This cap closes the top of a load lock's relief valve, holds its spring, guides its poppet and lets up to 24 l/min of nitrogen out into the room with little back pressure, since the valve opens at only 70 mbar. The valve's body ends in a flat shoulder, 10.4 mm across, which is the datum; its M12 × 1 thread begins 3 mm below and runs down to 10 mm below. Above the datum, the shut poppet has a 7.5 mm head whose top, at 3 mm, carries a spring 6 mm across that must be 7 mm long to give its 0.15 N, a 4.5 mm stem that must stop after 1.5 mm of lift from 8.5 mm, and a 2.92 mm guide pin up to 13.5 mm. Yearly need: 100.

The spring gives just 0.15 N, so its length has to come right without setting. The cap screws down until an inner step lands on the body's shoulder, and its roof then lies 10 mm above: 7 mm for the spring, and 1.5 mm of lift before the poppet's stem touches.

I turn it from 18 mm hexagon bar. Only gas on its way out touches it, so 304 is enough. Thread, spring room and guide are cut in one chucking, which keeps the poppet square to its seat. The room is 9 mm across, so gas can pass the 7.5 mm head.

A boss 12 mm across and 4 mm high closes the room and gives the 3 mm guide hole its length.

Two 3 mm outlets are drilled straight through opposite flats, 5 mm above the shoulder. Together they have 14 mm²; 24 l/min leaves at 28 m/s, a velocity head of about 5 mbar.

The part in OpenSCAD (millimetres):

```openscad
// Relief valve cap.
// Heights count from the inlet end of the valve's body; the body's shoulder, which is the datum, lies at z = 60.

$fn = 96;

eps = 0.01;

TAP_LEAD = 1.5;
RELIEF_THREAD = [12, 1];  // d, pitch
RELIEF_AF = 18;
RELIEF_HEX = [52, 70];
RELIEF_TOP = 74;
RELIEF_NOSE = [57, 60];
RELIEF_ROOM = 9;
RELIEF_OUTLET = 3;
RELIEF_OUTLET_Z = 65;
RELIEF_GUIDE = 3;

module rod(d, z0, z1) {
    translate([0, 0, z0])
        cylinder(d = d, h = z1 - z0);
}

module hexagon(across_flats) {
    circle(r = across_flats / 2 / cos(30), $fn = 6);
}

// Flat at its floor, and tapped as deep as a tap goes.
// Opens downwards at z = 0.
module threaded_bore(thread, depth) {
    d = thread[0];
    pitch = thread[1];
    rod(d - pitch, -eps, depth);
    rod(d, -eps, depth - TAP_LEAD * pitch);
}

low = RELIEF_HEX[0];
high = RELIEF_HEX[1];

module cap() {
    difference() {
        union() {
            translate([0, 0, low])
                linear_extrude(height = high - low)
                    hexagon(RELIEF_AF);
            rod(RELIEF_THREAD[0], high - 1, RELIEF_TOP);
        }
        translate([0, 0, low])
            threaded_bore(RELIEF_THREAD, RELIEF_NOSE[1] - low);
        rod(RELIEF_ROOM, low - eps, high);
        rod(RELIEF_GUIDE, high - eps, RELIEF_TOP + eps);
        translate([0, 0, RELIEF_OUTLET_Z])
            rotate([90, 0, 0])
                cylinder(d = RELIEF_OUTLET, h = RELIEF_AF + 2 * eps, center = true);
    }
}

cap();
```
